- Chassis plate of a small teaching robot; everything bolts to it, and the learner must see through it.
- Datum: middle of the drive axle, x rearward, mm.
- Motor mounts: M3 at (-26, ±39) and (-18, ±39), 3 mm pilots at (-34, ±39).
- Caster: M3 at (-125, ±15.5), (-101, ±15.5).
- Cell holder: M3 at (-75, 2), (-54, 2).
- Driver: M3 at (-4, ±18.5), (33, ±18.5).
- Controller: M3 at (47, -28.3), (-1.3, -28.3), (41.9, 23.7), (13.9, 23.7).
- Servo post: M2 at (-130, -5).
- Switch body: 19 x 12.7 at (-22, 7), snapped in.
- Tyres: x ±32.5, inner faces y ±65.
- Encoder discs rise 0.4 into the plate at (0, ±39.5).
- Ties pass through at (-112.5, ±21) and (-47, ±45.5), wires at (-19, 27) and (-7, -5); a supply lead is tied below at (42, -65).
- Load: 50 N at (-33, 0). Moulding limit 120 mm.
- 20,000 a year, indoors.

The plate must span from the servo post to behind the controller, over 175 mm, which rules out moulding here. Clear acrylic, laser cut, needs no tool and keeps the view.

At 3 mm thick, the 50 N push between axle and caster gives 1,180 N mm over about 117 mm of net width, or 7 MPa. The motor mounts add local bending that needs a test.

The body is 123 mm wide, which leaves 3.5 mm to each tyre. Behind the tyres it widens to 150 mm; a notch in the wing keeps the supply lead's tie from sliding.

Most M3 holes are 3.4 mm, but those for the motor mounts and pilots are 3.2 mm, because they set the drives' direction. Cross-shaped windows clear the encoder discs. Rows of 4 mm spare holes take added sensors; the foremost pair leaves 1.4 mm to the edge, the plate's weakest web.

The part in CadQuery (millimetres):

```python
"""Deck. z = 0 is its underside, 12.1 mm above the middle of the drive axle; z points up and y to the car's right."""

import math
import cadquery as cq

bolt_x = -22
block_y = 39
block_screw_pitch = 8
pilot_x = -34
pilot_d = 3
deck_t = 3
deck_half, deck_nose, nose_r, nose_corner = 61.5, -133.5, 110, 20
deck_tail, tail_r, wing_x, wing_half, wing_corner = 72, 120, 38, 75, 2
m3_clear, m2_clear, laser_play = 3.2, 2.2, 0.2
spare_d = 4
spare_holes = [(-124, 35.5), (-120.5, 42.5), (-114.5, 46), (-105, 43), (-99.5, 26.5), (-80, 56.5), (-70, 56.5), (-72.5, 27.5), (-65.5, 24), (-58, 42.5)]  # and their mirror images
odd_holes = [(-56.5, 26)]
vent_x, vent_y, vent_pitch, vent_l, vent_w, vents = -77.5, 47.5, 10, 9, 6, 3
cross_long, cross_short, cross_eye, cross_eye_d = (20, 6), (7, 14), (11, 41), 9
wing_slot, wing_slot_w = ((58, 37), (49, 58)), 4
ribbon_hole, ribbon_hole_d = (-19, 27), 8
servo_feed_hole = (-7, -5)
caster_x = -113
caster_holes = (24, 31)
post_x = -130
servo_y = -5
pitch = 2.54
uno_corner = (49.5, -42.3)
uno_holes = [(14, 2.54), (14, 50.8), (66.04, 7.62), (66.04, 35.56)]
driver_holes = 37
driver_x = 14.5
holder_at = (-64.5, 2)
holder_screw_pitch = 21
switch_at, switch_body, switch_play = (-22, 7), (19, 12.7), 0.3  # between axle and caster, where a press can't tip the car
servo_tie_hole = (-112.5, 21)
deck_tie_hole = (-47, 45.5)
wing_notch, wing_notch_w = (51, 65), 3  # keeps the tie from sliding off the wing


def mirrored(points):
    return [(x, side * y) for x, y in points for side in (1, -1)]


def row(count, step=pitch):
    return [(k - (count - 1) / 2) * step for k in range(count)]


def uno_point(u, v):
    return uno_corner[0] - v, uno_corner[1] + u


block_screws = mirrored([(bolt_x + dx, block_y) for dx in row(2, block_screw_pitch)])
caster_screws = mirrored([(caster_x + dx, caster_holes[1] / 2) for dx in row(2, caster_holes[0])])
holder_screws = [(holder_at[0] + dx, holder_at[1]) for dx in row(2, holder_screw_pitch)]
driver_screws = mirrored([(driver_x + dx, driver_holes / 2) for dx in row(2, driver_holes)])
uno_screws = [uno_point(*hole) for hole in uno_holes]

nose_back = deck_nose + nose_r - math.sqrt(nose_r ** 2 - deck_half ** 2)
wing_back = deck_tail - tail_r + math.sqrt(tail_r ** 2 - wing_half ** 2)


def corners(x_min, x_max):
    return cq.selectors.BoxSelector((x_min - 1, -wing_half - 1, -1), (x_max + 1, wing_half + 1, deck_t + 1))


deck = (
    cq.Workplane("XY")
    .moveTo(nose_back, deck_half)
    .threePointArc((deck_nose, 0), (nose_back, -deck_half))
    .lineTo(wing_x, -deck_half)
    .lineTo(wing_x, -wing_half)
    .lineTo(wing_back, -wing_half)
    .threePointArc((deck_tail, 0), (wing_back, wing_half))
    .lineTo(wing_x, wing_half)
    .lineTo(wing_x, deck_half)
    .close()
    .extrude(deck_t)
)
deck = deck.edges("|Z").edges(corners(wing_x, wing_back)).fillet(wing_corner)
deck = deck.edges("|Z").edges(corners(nose_back, nose_back)).fillet(nose_corner)

deck = (
    deck.faces(">Z").workplane(origin=(0, 0, deck_t))
    .pushPoints([*caster_screws, *holder_screws, *driver_screws, *uno_screws])
    .hole(m3_clear + laser_play)
    # pilot and rear screw hold each drive square within 0.7 degrees
    .pushPoints([*block_screws, *mirrored([(pilot_x, block_y)])])
    .hole(pilot_d + laser_play)
    .pushPoints(mirrored([(post_x, servo_y)]))
    .hole(m2_clear + laser_play)
    .pushPoints([*mirrored([*spare_holes, servo_tie_hole, deck_tie_hole]), *odd_holes, servo_feed_hole])
    .hole(spare_d)
    .pushPoints([ribbon_hole])
    .hole(ribbon_hole_d)
    .pushPoints(mirrored([(vent_x + dx, vent_y) for dx in row(vents, vent_pitch)]))
    .rect(vent_w, vent_l)
    .cutBlind(-deck_t)
    .pushPoints(mirrored([(0, block_y)]))
    .rect(*cross_long)
    .cutBlind(-deck_t)
    .pushPoints(mirrored([(0, block_y)]))
    .rect(*cross_short)
    .cutBlind(-deck_t)
    .pushPoints(mirrored([cross_eye]))
    .hole(cross_eye_d)
)

for side in (1, -1):
    (ax, ay), (bx, by) = ((x, side * y) for x, y in wing_slot)
    deck = (
        deck.pushPoints([((ax + bx) / 2, (ay + by) / 2)])
        .slot2D(math.hypot(bx - ax, by - ay) + wing_slot_w, wing_slot_w, math.degrees(math.atan2(by - ay, bx - ax)))
        .cutBlind(-deck_t)
    )

deck = (
    deck.pushPoints(mirrored([(wing_notch[0] + wing_notch_w, wing_notch[1])]))
    .rect(2 * wing_notch_w, wing_notch_w)
    .cutBlind(-deck_t)
    .pushPoints([switch_at])
    .rect(switch_body[0] + switch_play, switch_body[1] + switch_play)
    .cutBlind(-deck_t)
)

result = deck
```
